The legs of a 25 kg drone come off for transport. This part stays on the airframe at the hip, and a leg tube plugs over it.

Datum: the hip bolt's axis, z along the leg, which splays outward by 13.5° from vertical.
- Hip: a 5 mm bolt through a fork with a 10.1 mm slot. The slot's root is horizontal, 12.6 mm above the bolt. The fork's ends are square to the leg at z = −11.9.
- The head must not turn about the bolt either way.
- Leg tube: 25 mm outside, 23.4 mm bore, starting at z = −20. A hand-turned M4 screw through its outer side at z = −36 holds it.
- Worst load: 246 N upward at the foot, 161 mm outboard of the bolt.
- The same part must serve left and right.
- Outdoors; 160 a year.

Most of the part is round, so it is turned from 6061-T6 bar, to the tube's 25 mm. Two flats are then milled to leave a 10 mm tongue, and the cross holes are made in a jig.

The top is a cone that slopes by 13.5°. With the leg splayed, one line of it bears along the fork's root, and this works equally on the left and the right. Shoulders at z = −12 meet the fork's ends with 0.1 mm of play. Together they stop rotation both ways.

A foot load of 246 N makes 40 N m. Against the cone's outer edge, about 10 mm from the bolt, that is 4 kN, or 80 MPa on the bolt's 5 × 10 mm bearing area.

Below z = −20 a 23.1 mm plug enters the tube for 28 mm. Its 14 mm bore saves mass and leaves 4.5 mm of wall for the M4 thread.

The model, in CadQuery:

```python
"""Leg head. Its coned top bears on the root of the fork. The leg plugs over it, and comes off when its hand-turned M4 screw is undone."""

import math
import cadquery as cq

TUBE_PLAY = 0.3  # of a plug in a tube's unmachined bore
TUBE_D = 25
TUBE_WALL = 0.8
LEG_SPLAY = 13.5
TONGUE_T = 10
TONGUE_TOP = 13
TONGUE_ROOT = 12
HIP_HOLE = 5.1
LEG_TOP = 20
LEG_CATCH = 36
HEAD_END = 48
HEAD_BORE = 14
LEG_PLUG = TUBE_D - 2 * TUBE_WALL - TUBE_PLAY

r, plug = TUBE_D / 2, LEG_PLUG / 2
slope = math.tan(math.radians(LEG_SPLAY))

head = (
    cq.Workplane("XZ")
    .polyline([(0, TONGUE_TOP - slope), (1, TONGUE_TOP - slope), (r, TONGUE_TOP - r * slope), (r, -LEG_TOP), (plug, -LEG_TOP), (plug, 0.8 - HEAD_END), (plug - 0.8, -HEAD_END),
               (HEAD_BORE / 2, -HEAD_END), (HEAD_BORE / 2, -LEG_TOP), (0, -LEG_TOP)])
    .close()
    .revolve(360, (0, 0, 0), (0, 1, 0))
)
cheeks = (
    cq.Workplane("XY", origin=(0, 0, -TONGUE_ROOT))
    .pushPoints([(0, s * (TONGUE_T / 2 + r / 2)) for s in (-1, 1)])
    .rect(TUBE_D, r)
    .extrude(30)
)
hip_hole = cq.Workplane("XZ").circle(HIP_HOLE / 2).extrude(r, both=True)
catch_hole = cq.Workplane("YZ", origin=(0, 0, -LEG_CATCH)).circle(4 / 2).extrude(r)

result = head.cut(cheeks).cut(hip_hole).cut(catch_hole)
```
